Lower half of a plug-in battery for a small drone. Datum: middle of the bay's floor at its mouth; x across, y outward, z up, in mm.
- The bay's mouth is 34.2 wide. The drone's plug meets the battery's socket at y = -69, with contacts centred at z = 9.5.
- Cell: 30 x 52 x 11, 36 g; its leads leave at the inner end.
- Circuit board: 30.6 x 16 x 1, centred at y = -59.6, with holes at (-12.3, -64.6) and (12.3, -54.2). The contacts are 3.5 above its top. The socket is 17 wide; a USB socket faces +x at y = -62. The charger on it gets warm.
- The lid meets the tray at z = 14.0 inward of y = -30.5, at 19.8 outward of y = -23.5, and at 21.6 outward of y = 1.6. It has bosses over the board's holes and screws at (±11.5, 3.9).
- The lid's latch, 12 wide, leaves at the outer end. Its underside, at z = 18.6, must sink 3.0.
- 60,000 a year.

The contacts' height sets the layout. With contacts at 9.5 mm and 3.5 mm above the board, the board's top must be at 6.0 mm. Two screw wells therefore carry its underside at 5.0 mm. Screws from below pass through wells and board into the lid, so they clamp all three.

The tray is moulded in ABS with 1.0 mm walls, parted along its stepped rim. It is 33.6 mm wide, 0.3 mm a side less than the mouth. At the outer end it widens into a cap of about 38 mm that covers the mouth and gives the fingers a hold.

A pouch cell must not be pinched or pierced, so flat bulkheads stand at both ends and ribs at its sides, all about 0.2 mm clear. They rise to z = 9.8, and the leads pass over the inner one.

The rim is notched for both sockets and the latch. The latch's notch starts at z = 15.4, just below its pressed position, and so stops the thumb from bending it further. Five slots under the charger let heat out.

The model, in FreeCAD:

```python
"""Battery tray."""

import math
import FreeCAD as App
import Part
from FreeCAD import Vector

LID = 1.2
THIN = 1.0
RIB = 1.0
DRAFT, PIN_DRAFT = 1.0, 0.6
SMALL_PILOT = 1.1
SMALL_HOLE = 1.6
SMALL_BOSS = 3.1
SMALL_WELL = 3.1
SEAT = 1.2
PACK_HALF = 16.8
PACK_LENGTH = 69
PACK_LOW = 15.2
PACK_HIGH = 21
PACK_RAMP = (-31, -24)
CAP, CAP_HALF, CAP_TOP, CAP_STEP = [(0.55, -1), (2.4, -1), (6, 3.4), (7.5, 12), (7.8, 30), (0.2, 30)], 19.1, 22.8, 0.35
LATCH_HALF = 6
LATCH_SILL = 15.4
CELL, CELL_Y = (30, 52, 11), -24
BULKHEAD_HIGH, CELL_PLAY = 9.8, 0.25  # flat walls take both ends of the cell; its leads pass over the inner one
PACK_BOARD_AT = (0, -59.6, 5)
PACK_SCREWS = [(-12.3, -5), (12.3, 5.4)]
PACK_SCREW_LENGTH, CAP_SCREW, CAP_SEAT = 6, (11.5, 3.9), 21
SOCKET = (17, 7, 6.5)
BOARD = 1.0


def tan(angle):
    return math.tan(math.radians(angle))


def both(shape):
    """A feature of the left side and its twin on the right."""
    return [shape, shape.mirror(Vector(0, 0, 0), Vector(1, 0, 0))]


def across(points, x0=-60, x1=60, inset=0.0):
    """A side profile (y, z), extruded from x0 to x1."""
    corners = [Vector(x0, y, z) for y, z in points]
    face = Part.Face(Part.makePolygon(corners + corners[:1]))
    if inset:
        face = face.makeOffset2D(-inset, join=2)
    return face.extrude(Vector(x1 - x0, 0, 0))


def peg(root, tip, d, draft=PIN_DRAFT):
    """A boss or core pin: d across at its tip, thicker toward its root."""
    way = Vector(*tip) - Vector(*root)
    if not draft:
        return Part.makeCylinder(d / 2, way.Length, Vector(*root), way)
    return Part.makeCone(d / 2 + way.Length * tan(draft), d / 2, way.Length, Vector(*root), way)


def bore(start, end, d):
    return peg(start, end, d, 0)


def pilot(mouth, floor, d):
    """A cored hole for a tapping screw: d across halfway down."""
    return peg(mouth, floor, d - (Vector(*floor) - Vector(*mouth)).Length * tan(DRAFT), DRAFT)


def rectangle(x, y, z, wide, long, corner=0.0):
    """A level rectangular wire centred on (x, y), with round corners if asked."""
    a, b = wide / 2 - corner, long / 2 - corner
    centres = [Vector(x + a, y + b, z), Vector(x - a, y + b, z), Vector(x - a, y - b, z), Vector(x + a, y - b, z)]
    if not corner:
        return Part.makePolygon(centres + centres[:1])
    arcs = [Part.makeCircle(corner, c, Vector(0, 0, 1), 90 * k, 90 * k + 90) for k, c in enumerate(centres)]
    edges = []
    for k, arc in enumerate(arcs):
        following = arcs[(k + 1) % 4]
        edges += [arc, Part.makeLine(arc.Vertexes[1].Point, following.Vertexes[0].Point)]
    return Part.Wire(edges)


def pad(x, y, wide, long, root, tip, corner=0.0, draft=PIN_DRAFT):
    """A rib or pocket: wide x long at its tip, larger toward its root."""
    grow = abs(tip - root) * tan(draft)
    base = rectangle(x, y, root, wide + 2 * grow, long + 2 * grow, corner + grow if corner else 0)
    end = rectangle(x, y, tip, wide, long, corner)
    return Part.makeLoft([base, end], True, True)


def pack_top(drop=0.0):
    """All that lies under the cartridge's top, lowered by drop."""
    line = [(-100, PACK_LOW), (PACK_RAMP[0] + 0.4 * drop, PACK_LOW), (PACK_RAMP[1] + 0.4 * drop, PACK_HIGH), (drop + CAP_STEP, PACK_HIGH), (drop + CAP_STEP + 0.05, CAP_TOP), (50, CAP_TOP)]
    return across([(y, z - drop) for y, z in line] + [(50, -40), (-100, -40)])


def pack_body(inset=0.0):
    body = pad(0, (2 - PACK_LENGTH) / 2 + inset, 2 * (PACK_HALF - inset), PACK_LENGTH + 2, 30, inset, 1.5 - inset, 0.5)
    cap = across(CAP, inset=inset)
    cap = cap.common(pad(0, 0, 2 * (CAP_HALF - inset), 30, 32, -2, 0, DRAFT))
    return body.fuse(cap).removeSplitter()


USB_Y, USB = -2.4, (8.4, 3.4)
PACK_WELLS = [(x, y + PACK_BOARD_AT[1], PACK_BOARD_AT[2] - SEAT) for x, y in PACK_SCREWS]


def pack_notches():
    """Openings in the tray's rim: blade socket, charging socket, latch."""
    sill = PACK_BOARD_AT[2] + BOARD
    return [pad(0, -PACK_LENGTH, SOCKET[0] + 0.2, 4, 20, sill), pad(PACK_HALF, PACK_BOARD_AT[1] + USB_Y, 3, USB[0], 20, sill - 0.3), pad(0, 8, 2 * LATCH_HALF + 2, 4, 30, LATCH_SILL)]


def pack_vents():
    """Slots in the floor under the charger"""
    return [pad(2.8 * k, PACK_BOARD_AT[1] + 3, 1.3, 7, -1, PACK_LOW + 1, 0.5, 0) for k in range(-2, 3)]


tray = pack_body().cut(pack_body(THIN))
tray = tray.common(pack_top(LID))
tray = tray.cut(pack_notches() + pack_vents())

# screw wells under the board, bosses for the lid, and ribs round the cell
for x, y, z in PACK_WELLS:
    tray = tray.fuse(peg((x, y, 0.5), (x, y, PACK_BOARD_AT[2]), SMALL_WELL + 2 * THIN)).removeSplitter()
    tray = tray.cut([peg((x, y, -1), (x, y, z), SMALL_WELL), bore((x, y, 0), (x, y, PACK_BOARD_AT[2]), SMALL_HOLE)])

boss = peg((*CAP_SCREW, 0), (*CAP_SCREW, CAP_SEAT - SEAT), SMALL_BOSS, 0.5)
boss = boss.fuse(pad(CAP_SCREW[0], 6.2, 2.4, 3, 0, CAP_SEAT - SEAT)).common(pack_body(THIN / 2))
tray = tray.fuse(both(boss)).removeSplitter()
tray = tray.cut(both(pilot((*CAP_SCREW, CAP_SEAT - SEAT), (*CAP_SCREW, CAP_SEAT - PACK_SCREW_LENGTH - 0.6), SMALL_PILOT)))

reach = CELL[1] / 2 + CELL_PLAY + RIB / 2
ribs = [
    pad(0, CELL_Y - reach, 2 * PACK_HALF - THIN, RIB, 0.5, BULKHEAD_HIGH, draft=0.5),
    pad(0, CELL_Y + reach, 2 * CAP_SCREW[0], RIB, -1, BULKHEAD_HIGH, draft=0.5).common(pack_body(THIN / 2)),
    pad(PACK_WELLS[1][0], CELL_Y - reach - 0.8, 3.6, 1.6, 0.5, PACK_BOARD_AT[2]),
]
for y in (CELL_Y - 16, CELL_Y + 16):
    ribs += both(pad(CELL[0] / 2 + CELL_PLAY + 0.55, y, 1.1, 10, 0.5, BULKHEAD_HIGH))
for rib in ribs:
    tray = tray.fuse(rib).removeSplitter()

result = tray
Part.show(result)
```
